This is the base of a wheeled robot cabinet that is pushed by hand. Positions are x, y in mm from the centre of the plan; the doors are at -y.

- Outline: the walls stand on its edge. x ±485, y ±297, outer corners at +x rounded 47. At the -x end a recess runs in to x -396 between y ±118, widening to ±163 at the end.
- Four posts, 40 mm square, stand at (-463.5, ±275.5) and (463.5, ±130).
- Casters below at x -442 and 430, y ±250, each with a 6 mm plate and four M6 screws on a 58 mm square. Up to 1.5 kN on one caster.
- M6 feet above: controller at (±262, -175) and (±262, -15); electrical plate at (±262, 100). M4 earth point at (348, 130).
- A separate floor sheet, 580 x 530, lies centred on top.
- Spilt coolant must drain at the door wall, inner face y -295.5.
- 100 a year.

The plate joins posts to casters. Its weight steadies the cabinet, but hands must still push it. I laser-cut it from 15 mm S235, which welds to the posts, and powder-coat it with the frame.

At the +x end each post stands 120 mm inboard of its caster. 1,500 N x 120 mm over a band 245 mm wide (245 x 15² / 6 = 9,190 mm³) gives 20 MPa. The thickness also takes M6 threads directly: a 16 mm screw through the caster's plate engages 10 mm, so no nuts are needed above.

The middle carries nothing, so a window of 480 x 450 mm takes out about 25 kg. The floor sheet overlaps it by 50 and 40 mm. The feet at x ±262 stand 22 mm outside the window, on solid plate.

Two 8 mm weep holes lie 8 mm from the door wall's inner face, outside the floor sheet. The earth thread is blind, 8 mm deep.

The part in CadQuery (millimetres):

```python
"""Bottom plate. Its underside lies on z = 0, and the centre of the plan at x -618, y 0: add 618 to an x here to get the brief's."""

import cadquery as cq

PITCH = {4: 0.7}
FRONT, REAR, HALF_W = -1103, -133, 297
MIDDLE = (FRONT + REAR) / 2
COLUMN_Y, RECESS_X, RECESS_Y, CORNER_R = 163, -1014, 118, 47
PLATE_T = 15
SHEET = 1.5
BEND_R = 1.5
CASTERS = [(x, y) for x in (-1060, -188) for y in (-250, 250)]
CASTER_BOLTS = 58
INSIDE_Y = HALF_W - SHEET
VENT_X = 168
CONTROLLER_Y = -95
CONTROLLER_SCREWS = (524, 160)
GEAR_Y = 120
GEAR_GAUGE = 20
GEAR_SCREWS = (-262, 262)
WEEP_D = 8


def corners(length, width, at):
    return [(at[0] + x * length / 2, at[1] + y * width / 2) for x in (-1, 1) for y in (-1, 1)]


def floor_plate():
    half = [(RECESS_X, RECESS_Y), (FRONT, COLUMN_Y), (FRONT, HALF_W), (REAR, HALF_W)]
    return (
        cq.Workplane("XY")
        .polyline([(x, -y) for x, y in half] + half[::-1])
        .close()
        .extrude(PLATE_T)
        .edges("|Z and (not >X)")
        .fillet(BEND_R + SHEET)
        .edges("|Z and >X")
        .fillet(CORNER_R)
    )


CASTER_SCREWS = [p for caster in CASTERS for p in corners(CASTER_BOLTS, CASTER_BOLTS, caster)]
CONTROLLER_FEET = corners(*CONTROLLER_SCREWS, (MIDDLE, CONTROLLER_Y))
WEEPS = [(MIDDLE + side * VENT_X, WEEP_D - INSIDE_Y) for side in (-1, 1)]
GEAR_FEET = [(MIDDLE + x, GEAR_Y - GEAR_GAUGE) for x in GEAR_SCREWS]
FRAME_EARTH = (-270, 130)

opening = (
    cq.Workplane("XY", origin=(MIDDLE, 0, 0))
    .rect(480, 450)
    .extrude(PLATE_T)
    .edges("|Z")
    .fillet(30)
)

plate = (
    floor_plate()
    .cut(opening)
    .faces(">Z")
    .workplane(origin=(0, 0, PLATE_T))
    .pushPoints(CASTER_SCREWS + CONTROLLER_FEET + GEAR_FEET)
    .hole(6)
    .pushPoints([FRAME_EARTH])
    .hole(4, 8)
    .pushPoints([FRAME_EARTH])
    .hole(4 - PITCH[4], 8 + 2 * PITCH[4])
    .pushPoints(WEEPS)
    .hole(WEEP_D)
)

result = plate
```
